The right hind paw of a toy puppy is a hollow shell in two halves that hold a roller and its pawl. This is the half toward the body; the other one carries the leg. Positions are (forward, up) in mm from the foot's origin in the seam plane. The floor is at -2.5.

- Roller: centre at (-8, 3), 11 mm over its tyre, 5.8 mm wide, with an axle of 2.5 x 10.4 mm. It points straight ahead, while the paw is turned out by 14 degrees.
- Pawl: its root block, 6.6 x 2.2 x 2.6 mm, straddles the seam near (2, 6.7), parallel to the axle. It must not rattle, and pulls with about 1.2 N.
- Other half: a pilot hole for a 2 mm screw, 8 mm long, at (6.4, 6.4), and a dowel of 1.7 x 1.8 mm at (13.4, 4.8).
- The paw rocks by 8 degrees each way about the roller, and its toe, 16 mm ahead of the origin, must not touch the floor.
- Colour that can't rub off.
- 100,000 a year.

I mould the half in coloured ABS, its shell 1.5 mm thick, and part it at the seam. The seats of pawl and axle reach from the seam to the outer wall. With hollows only 8.3 and 8.7 mm deep they would end in lumps about 6 and 4 mm thick, which would sink on the outside and cool slowly. So a small core behind the pawl's pocket reaches 12.6 mm from the seam, and leaves about 1.5 mm. The axle's slot is 10.3 to 11.7 mm deep: its end follows the outside, 1.6 mm under it, where a flat end at 10.4 mm would leave up to 3 mm.

The roller's axle is slanted by 14 degrees to the direction in which the mould opens, and a slanted hole would need a slide. I use a level slot instead, 2.85 mm high and as long as the slant demands. The core pulls straight out, and the slot's floor and roof carry the axle. A round hollow clears the tyre.

The pawl's block gets a pocket 2.54 mm high. That pinches it by 0.06 mm, so it can't rattle, and the pull goes into the pocket's wall.

The sole is 3 mm above the floor. The toe is 24 mm ahead of the roller, and 8 degrees would lower it by more than 3 mm. So from just ahead of the roller the sole rises by 6 degrees toward the toe.

The screw's head sits in a well, 2.8 mm from the seam, on this inner side, where it is least seen. A hole takes the dowel.

The part in CadQuery (millimetres):

```python
"""Right hind paw inner. Forward is -y and up is z, from the foot's origin; the seam lies in x = 0.
It is built as the left paw's half and mirrored at the end."""

import math
import cadquery as cq

THIN = 1.5
DRAFT, PIN_DRAFT = 1.0, 0.7
PLAY = 0.1  # on each side of a moulded journal or spigot
CLEAR, WELL, BOSS = 2.3, 4.6, 4.2
WELL_OUT = WELL + 2.6
LIFT = 2.5  # the rollers reach so far under z = 0 of the sizes below, and keep the rocking soles off the floor
HIND_SPLAY = 14
SOLE = 0.5
HIND_PAW = (14.9, (-14.2, -2, 17.5), (-4, 2.2, 14.8), (2.7, (3, 2.4), (2, 2.4)))
HIND_TOE = (8, (-16.4, -6, 3), (-4.5, 2.2, 15.5), (2.8, 2.2, (2, 2.3)))
HEEL_TAPER, PAW_SCREW, PAW_SCREW_X = -0.008, (-6.4, 6.4), 2.8
TOE_SPRING, HIND_RISE, DOWEL_D = 4, 6, 1.7  # from this y a sole rises toward the toes; a hind one so stays 1.6 off the floor
ROLLER_D = 11
ROLLER_W = 5.8
AXLE_D = 2.5
AXLE_LENGTH = 10.4
ROLLER_AT = (0, 8, ROLLER_D / 2 - LIFT)  # in the heel, close under the leg's axis; in the foot's frame
PAWL_X = 2.2
PAWL_ROOT, PAWL_BLOCK, PAWL_GRIP = (-8.8, 3.7), (6.6, 2.2, 2.6), 0.06  # y and z from the roller's axis; the block at its root, and its press
TIP_R = 0.005  # the sculpted bodies end in flats of this radius
X = cq.Vector(1, 0, 0)


class Form:
    """A sculpted body. outside(x, y, z, grow) is zero on its skin when it is made larger by grow."""

    def __init__(self, outside, spans, count):
        self.outside, self.spans, self.count = outside, spans, count


def egg(x, y, z, fullness=(2, 2, 2), count=32, taper=(0, 0)):
    """A rounded body from its spans (low, widest, high), or half widths. Fullness 2 is an ellipse and 6 nearly
    square; a pair gives the low and the high side. It is lofted along x, and its width tapers along y and z."""
    spans = [s if isinstance(s, tuple) else (-s, 0, s) for s in (x, y, z)]
    powers = [n if isinstance(n, tuple) else (n, n) for n in fullness]
    size, root = min(high - low for low, _, high in spans) / 2, 1 / max(map(max, powers))

    def outside(x, y, z, grow):
        x, total = x / max(1 + taper[0] * (y - spans[1][1]) + taper[1] * (z - spans[2][1]), 0.1), 0
        for v, (low, mid, high), (under, over) in zip((x, y, z), spans, powers):
            total += ((mid - v) / (mid - low + grow)) ** under if v < mid else ((v - mid) / (high - mid + grow)) ** over
        return (total ** root - 1) * size

    return Form(outside, spans, count)


def spot(form, grow, tilt, turn):
    """The point of the skin that lies in a direction from the body's centre."""
    way = [math.cos(tilt), math.sin(tilt) * math.cos(turn), math.sin(tilt) * math.sin(turn)]
    way = [w * ((high - low) / 2 + w * ((high + low) / 2 - mid) / 2) for w, (low, mid, high) in zip(way, form.spans)]
    near, far = 0, 3
    for _ in range(19):
        point = [span[1] + (near + far) / 2 * w for span, w in zip(form.spans, way)]
        near, far = (near, (near + far) / 2) if form.outside(*point, grow) > 0 else ((near + far) / 2, far)
    return cq.Vector(*point)


def loop(points):
    return cq.Wire.assembleEdges([cq.Edge.makeSpline(points, periodic=True, parameters=list(range(len(points) + 1)))])


def turns(form):
    """The directions of a section's points around the body's axis."""
    return [math.pi * (1 + (2 * k + 1) / form.count) for k in range(form.count)]


def girdle(form, grow, tilt):
    """One section of the body."""
    return loop([spot(form, grow, tilt, turn) for turn in turns(form)])


def tip(form, grow, tilt):
    """The tiny flat section at an end of the body."""
    end = spot(form, grow, tilt, 0)
    return loop([end + cq.Vector(0, TIP_R * math.cos(turn), TIP_R * math.sin(turn)) for turn in turns(form)])


def skin(form, grow=0.0):
    """The body, lofted through its sections. A negative grow gives the room inside its wall."""
    last = form.count // 2
    sections = [girdle(form, grow, math.pi * k / last) for k in (0.15, 0.5, *range(1, last), last - 0.5, last - 0.15)]
    return cq.Solid.makeLoft([tip(form, grow, 0), *sections, tip(form, grow, math.pi)])


def peg(point, way, d, length, draft=DRAFT):
    """A boss, pin or hole: d across at the point, and wider by the draft along way."""
    if draft:
        return cq.Solid.makeCone(d / 2, d / 2 + length * math.tan(math.radians(draft)), length, cq.Vector(*point), way)
    return cq.Solid.makeCylinder(d / 2, length, cq.Vector(*point), way)


def rib(x, y, z, draft=DRAFT):
    """A block from its free end at x[0] to x[1], within the given limits at its free end, and wider by the draft
    along the way."""
    rims = []
    for end, more in zip(x, (0, abs(x[1] - x[0]) * math.tan(math.radians(draft)))):
        (a, b), (c, d) = [(low - more, high + more) for low, high in (y, z)]
        rims.append(cq.Wire.makePolygon([cq.Vector(end, *p) for p in ((a, c), (b, c), (b, d), (a, d))], close=True))
    return cq.Solid.makeLoft(rims, True)


def block(x, y, z):
    return cq.Solid.makeBox(*(b - a for a, b in (x, y, z)), cq.Vector(x[0], y[0], z[0]))


HIND_PAW_FORMS = (egg(*HIND_PAW, taper=(HEEL_TAPER / 2, 0)), egg(*HIND_TOE))

# The frame of a roller in its left paw: it runs straight ahead, though the paw is turned outward.
TRACK = cq.Location(cq.Vector(*ROLLER_AT), cq.Vector(0, 0, 1), -HIND_SPLAY)


def on_track(x, y, z):
    """A point of the roller's frame, in the foot's frame."""
    return cq.Vector(*(TRACK * cq.Location(cq.Vector(x, y, z))).toTuple()[0])


def paw_outside(grow=0.0):
    """The pad, and the middle toe that stands out of it."""
    pad, toe = [skin(form, grow) for form in HIND_PAW_FORMS]
    return cq.Workplane(obj=pad).union(toe)


def toe_spring(lift):
    """What lies under the rising front of a sole, or under its floor inside."""
    origin = cq.Vector(0, 0, 0)
    place = (
        cq.Location(cq.Vector(0, TOE_SPRING, SOLE + lift))
        * cq.Location(origin, cq.Vector(1, 0, 0), -HIND_RISE)
        * cq.Location(origin, cq.Vector(0, 1, 0), DRAFT)
    )
    return block((-20, 20), (-28, 7), (-8, -0.13)).moved(place)


def pawl_pocket():
    """The seat of the pawl's block in one half of a paw, open toward the seam; and the window for its arm."""
    (length, width, height), (y, z) = PAWL_BLOCK, PAWL_ROOT
    a, b, c, d = [
        on_track(PAWL_X + i * (length / 2 + PLAY), y - width / 2 + j * (width / 2 + 0.04), 0)
        for i, j in ((1, 1), (1, -1), (-1, 1), (-1, -1))
    ]
    middle, level = on_track(PAWL_X, y - width / 2, 0), ROLLER_AT[2] + z
    return (
        cq.Workplane("XY", origin=(0, 0, level))
        .polyline([(d.x, d.y), (b.x, b.y), (b.x + 10, b.y), (a.x + 10, a.y), (c.x + 10, c.y), (c.x, c.y)])
        .close()
        .extrude((height - PAWL_GRIP) / 2, both=True)
        .union(block((-1.9, 1.3), (middle.y, middle.y + 6), (level - 0.9, level + height / 2 + 0.3)))
        # cores the seat of a hind paw up to its wall; with so slight a draft the pocket keeps a rim at its end
        .union(rib((-12.6, 0), (middle.y + 0.9 - 0.7, middle.y + 0.9 + 0.7), (level - 0.9, level + 0.9), draft=0.5))
    )


def paw_half():
    """The inner half of a paw in its foot's frame, with the screw's well."""
    pad, toe = HIND_PAW_FORMS
    centre, root = cq.Vector(*ROLLER_AT), on_track(PAWL_X, *PAWL_ROOT)
    axle = [on_track(-width / 2, 0, 0) for width in (ROLLER_W + 0.2, AXLE_LENGTH)]
    axle_y = sorted(p.y for p in axle)
    dowel = (toe.spans[1][0] + 3, SOLE + 4.3)

    roller_room = cq.Workplane(obj=peg((-8, centre.y, centre.z), X, ROLLER_D + 0.6, 16, draft=0)).intersect(
        cq.Workplane(obj=block((-(ROLLER_W / 2 + 0.15), 12), (-12, 15), (-9, 9)).moved(TRACK))
    )

    # holds the slanted axle, and cores its seat up to the wall
    slot_d = AXLE_D + 3 * PLAY + 0.05
    axle_slot = (
        cq.Workplane(cq.Plane(origin=(0, sum(axle_y) / 2, centre.z), xDir=(0, 1, 0), normal=(-1, 0, 0)))
        .slot2D(axle_y[1] - axle_y[0] + slot_d, slot_d)
        .extrude(pad.spans[0][2], taper=PIN_DRAFT)
        .intersect(cq.Workplane(obj=skin(pad, -THIN - 0.1)))
    )

    room = (
        paw_outside(-THIN)
        .cut(rib((1, -16), (-25, 25), (-6, SOLE + THIN)))
        .cut(toe_spring(THIN))
        .cut(peg((0, *PAW_SCREW), -X, WELL_OUT - 0.2, 15))
        .cut(peg((0, *dowel), -X, BOSS - 0.2, 12))
        .cut(rib((0.5, -15), (PAW_SCREW[0] - 2.2, PAW_SCREW[0] + 2.2), (0, PAW_SCREW[1] - 2)))
        .cut(rib((0, -15), (axle_y[0] - 2.5, axle_y[1] + 2.5), (0, centre.z + 2.6)))  # seat of the axle
        .cut(rib((0, -15), (PAW_SCREW[0] + 0.8, root.y + 2.2), (root.z - 2.6, root.z + 2.6)))  # seat of the pawl
    )

    return (
        paw_outside()
        .intersect(cq.Workplane(obj=rib((-16, 0), (-25, 25), (SOLE + 0.15, 25))))
        .cut(toe_spring(0))
        .cut(room)
        .cut(roller_room)
        .cut(pawl_pocket())
        .cut(axle_slot)
        # the screw's hole, and the well for its head
        .cut(peg((0, *PAW_SCREW), -X, CLEAR, PAW_SCREW_X, draft=0))
        .cut(peg((-PAW_SCREW_X, *PAW_SCREW), -X, WELL, 15))
        .cut(peg((-2.4, *dowel), X, DOWEL_D, 2.4))
    )


result = paw_half().mirror("YZ")
```
